Design the tyre for a small indoor robot that has to pull itself over a 5 mm rug edge, which takes a grip of about 0.6. The axle is 45 mm above the floor, so the tyre is 90 mm across.

It fits a plastic wheel. From the tyre's inner face outward, the seat is a drum from 0.5 to 8.2 mm, which widens from 61.5 to 62 mm behind a small lead-in, a cone out to 77 mm at 12.2, and an 86 mm rim that ends at 18 mm. Six keys stand about 1 mm out of the drum, 2.7 mm wide, starting 2 mm from the inner face. The tyre must stay on without glue and come off for replacement.

Torque is 0.14 N·m at stall and the load up to 40 N. Floors are hard or carpeted, from -5 to 60 °C. 60,000 a year.

Grip over the rug edge decides the material. Natural rubber holds well on wood, tile and carpet and stays elastic at -5 °C. It is compression-moulded from a weighed charge.

With no glue allowed, the tyre is moulded small and stretched on. The drum bore is 0.65 mm under on the radius and the outer band 0.95 mm, so both sit at about 2 % strain. That holds the tyre on and still lets it be peeled off. Stretch alone could creep round under stall torque, so six notches, 3.1 mm wide, take the wheel's keys. At the drum the torque is 0.14 / 0.031 = 4.5 N, under 1 N a key.

The tread has 180 grooves 0.5 mm deep, straight across the full width. They lie along the draw, so the mould needs no side parts. The band stops 0.3 mm short of the rim's edge, and the outer corners are bevelled.

The outside is moulded small too. At the full 90 mm, the stretch would carry it out by 0.95 × 42.05 / 45 = 0.89 mm on the radius over the rim and 0.65 × 30.35 / 45 = 0.44 mm over the drum, to 91.8 and 90.9 mm across. So the tread is moulded 88.2 mm across over the rim and 89.1 mm over the drum, with a taper between them, and comes to 90 mm on the wheel. The grooves follow the taper, 0.5 mm deep all along, and still draw.

The model, in build123d:

```python
"""Tyre."""

from build123d import *

WHEEL_R = 45
TREAD_W = 18
TREAD_RIBS = 180
TREAD_DEPTH = 0.5
RIM_R = 43
FLANGE_Z = 12.2
DRUM_R = 31
DRUM_Z = 8.2
FLANGE_R = 38.5
KEYS = 6
KEY_W = 3
KEY_H = 1
STRETCH, BAND_STRETCH = 0.65, 0.95  # on the radius: the bores are moulded 2 % small
DRUM_TREAD_R, RIM_TREAD_R = WHEEL_R - 0.45, WHEEL_R - 0.9  # as moulded; the stretch carries both out to WHEEL_R
LOW = (Align.CENTER, Align.CENTER, Align.MIN)
CUT = Mode.SUBTRACT


def turned(*points):
    """A body of revolution about z through (radius, z) points."""
    return Solid.revolve(Face(Wire.make_polygon([(r, 0, z) for r, z in points])), 360, Axis.Z)


def groove():
    """One groove of the tread, at +x; its root follows the taper."""
    line = (DRUM_TREAD_R, 0), (DRUM_TREAD_R, DRUM_Z), (RIM_TREAD_R, FLANGE_Z), (RIM_TREAD_R, TREAD_W)
    return Solid.make_loft([Wire.make_polygon([(r - TREAD_DEPTH, 0, z), (r + 0.2, -0.55, z), (r + 0.2, 0.55, z)]) for r, z in line], ruled=True)


with BuildPart() as tyre:
    add(turned((DRUM_R - 0.2, 0), (DRUM_TREAD_R - 0.7, 0), (DRUM_TREAD_R, 0.7), (DRUM_TREAD_R, DRUM_Z), (RIM_TREAD_R, FLANGE_Z), (RIM_TREAD_R, TREAD_W - 1),
               (RIM_TREAD_R - 0.7, TREAD_W - 0.3), (RIM_R - BAND_STRETCH, TREAD_W - 0.3), (RIM_R - BAND_STRETCH, FLANGE_Z),
               (FLANGE_R, FLANGE_Z), (DRUM_R, DRUM_Z), (DRUM_R - STRETCH, DRUM_Z - STRETCH / 2), (DRUM_R - STRETCH - 0.25, 0.7)))
    with PolarLocations(0, TREAD_RIBS, start_angle=1):  # grooves between the ribs
        add(groove(), mode=CUT)
    with PolarLocations(DRUM_R - 0.5, KEYS):
        with Locations((0, 0, 1.8)):
            Box(2 * KEY_H + 1.2, KEY_W + 0.1, TREAD_W, align=LOW, mode=CUT)

result = tyre.part
```
